Your part is a double gear in a small servo's train. It spins freely on a 1.4 mm steel shaft that itself turns slowly. Measure heights from the shaft's collar, 2.1 mm across, on which the gear rides.

From the driving side comes a pinion with 9 teeth, module 0.25, 20 degrees, shift +0.55, tip 2.96 mm, reaching to 1.6 mm high. The reduction there is 4.44. On the driven side is a wheel with 27 teeth, module 0.35, 25 degrees, shift -0.84, tip 9.65 mm, between 1.65 and 3.95 mm high. The reduction there is 3.375. Both turn on one axis, 6.02 mm away.

The output gear begins at 4.35 mm, and the case wall is 5.15 mm from the axis. At a stall the gear carries 20 mN m; it runs at about 930 rpm. Expect grease and damp air. Plan for 200,000 a year.

At these ratios the wheel has 40 teeth and the pinion 8. The fixed centre distance gives them shifts of -1.05 and +0.5. The wheel's tip is then 10.02 mm across, 0.14 mm inside the wall.

The large negative shift thins the wheel's teeth at the root. At 1.2 mm wide they see an estimated 67 MPa at a stall, and the pinion's see 56. Damp PA6 bears about 45 MPa and PA6-GF30 about 100, so this gear is glass-filled. It is injection moulded in one piece, which keeps both rings of teeth true to each other.

It is 4.25 mm high in a gap of 4.35 mm, so it has 0.05 mm of end play above and below. The bore is 1.43 mm, with a lead-in, and leaves 0.41 mm of wall under the pinion's roots. A dimple in the wheel's underside, 1.2 mm across and 0.3 mm deep, keeps the gate's stub below the surface. It starts 1.8 mm from the axis, outside the collar.

The model, in CadQuery:

```python
"""Second gear. Here z = 0 is the wheel's underside, 0.05 mm above the shaft's collar."""

from math import acos, cos, degrees, radians, sin, tan
import cadquery as cq

LEAD_IN = 0.3
DECK_TOP = 16.0
# module, pressure angle, teeth, shift, tip diameter, foot diameter
PINIONS = [(0.2, 25, 9, 0.6, 2.36, 1.61), (0.25, 20, 9, 0.55, 2.96, 2.1), (0.35, 25, 8, 0.5, 3.73, 2.52), (0.4, 25, 7, 0.3, 3.75, 2.49)]
WHEELS = [(0.2, 25, 48, -1.2, 9.66, 8.96), (0.25, 20, 40, -1.05, 10.02, 9.38), (0.35, 25, 27, -0.84, 9.65, 8.62), (0.4, 25, 23, -0.28, 9.79, 8.55)]
WHEEL_WIDTHS = [0.9, 1.2, 2.3, 3.5]
TOOTH_THINNING = 0.015
END_PLAY = 0.05
WHEEL_GAP = 0.4
DECK_GAP = 0.25
RUNNING_PLAY = 0.03
WHEEL_Z = [DECK_TOP + DECK_GAP + sum(WHEEL_WIDTHS[:k]) + k * WHEEL_GAP for k in range(4)]
GATE_R, DIMPLE_D, DIMPLE_H = 2.4, 1.2, 0.3  # the gate's stub stays sunk in a dimple under each wheel
POT_SHAFT_D = 1.4


def polar(radius, angle):
    return cq.Vector(radius * cos(radians(angle)), radius * sin(radians(angle)), 0)


def gear_outline(gear, phase=0.0):
    """Involute teeth with full round roots. With phase 0 a tooth points along +x, with 0.5 a gap."""
    module, pressure_angle, teeth, shift, tip_d, foot_d = gear
    involute = lambda angle: tan(angle) - angle
    pressure, pitch = radians(pressure_angle), 360 / teeth
    base, tip, foot = module * teeth / 2 * cos(pressure), tip_d / 2, foot_d / 2
    thickness = radians(90) + 2 * shift * tan(pressure) - TOOTH_THINNING / module
    slope = lambda r: acos(min(base / r, 1))
    half = lambda r: degrees(thickness / teeth + involute(pressure) - involute(slope(r)))
    radii = [foot + (tip - foot) * (k / 6) ** 1.5 for k in range(7)]
    tooth = [
        cq.Edge.makeSpline([polar(r, -half(r)) for r in radii]),
        cq.Edge.makeThreePointArc(polar(tip, -half(tip)), polar(tip, 0), polar(tip, half(tip))),
        cq.Edge.makeSpline([polar(r, half(r)) for r in reversed(radii)]),
        cq.Edge.makeTangentArc(
            polar(foot, half(foot)),
            polar(-1, half(foot) - degrees(slope(foot))),
            polar(foot, pitch - half(foot)),
        ),
    ]
    return cq.Wire.assembleEdges(
        [
            edge.rotate(cq.Vector(0, 0, 0), cq.Vector(0, 0, 1), (k + phase) * pitch)
            for k in range(teeth)
            for edge in tooth
        ]
    )


stage = 1
top = WHEEL_Z[3]
shaft_d = POT_SHAFT_D

height = top - END_PLAY - WHEEL_Z[stage]
wheel = cq.Workplane("XY").add(gear_outline(WHEELS[stage], phase=0.5)).toPending().extrude(WHEEL_WIDTHS[stage])
pinion = cq.Workplane("XY").add(gear_outline(PINIONS[stage + 1])).toPending().extrude(height)
bore = cq.Workplane("XY").circle((shaft_d + RUNNING_PLAY) / 2).extrude(height)
lead_in = cq.Workplane(obj=cq.Solid.makeCone(shaft_d / 2 + LEAD_IN / 2, shaft_d / 2, LEAD_IN))
dimple = cq.Workplane("XY").center(-GATE_R, 0).circle(DIMPLE_D / 2).extrude(DIMPLE_H)

result = wheel.union(pinion).cut(bore).cut(lead_in).cut(dimple)
```
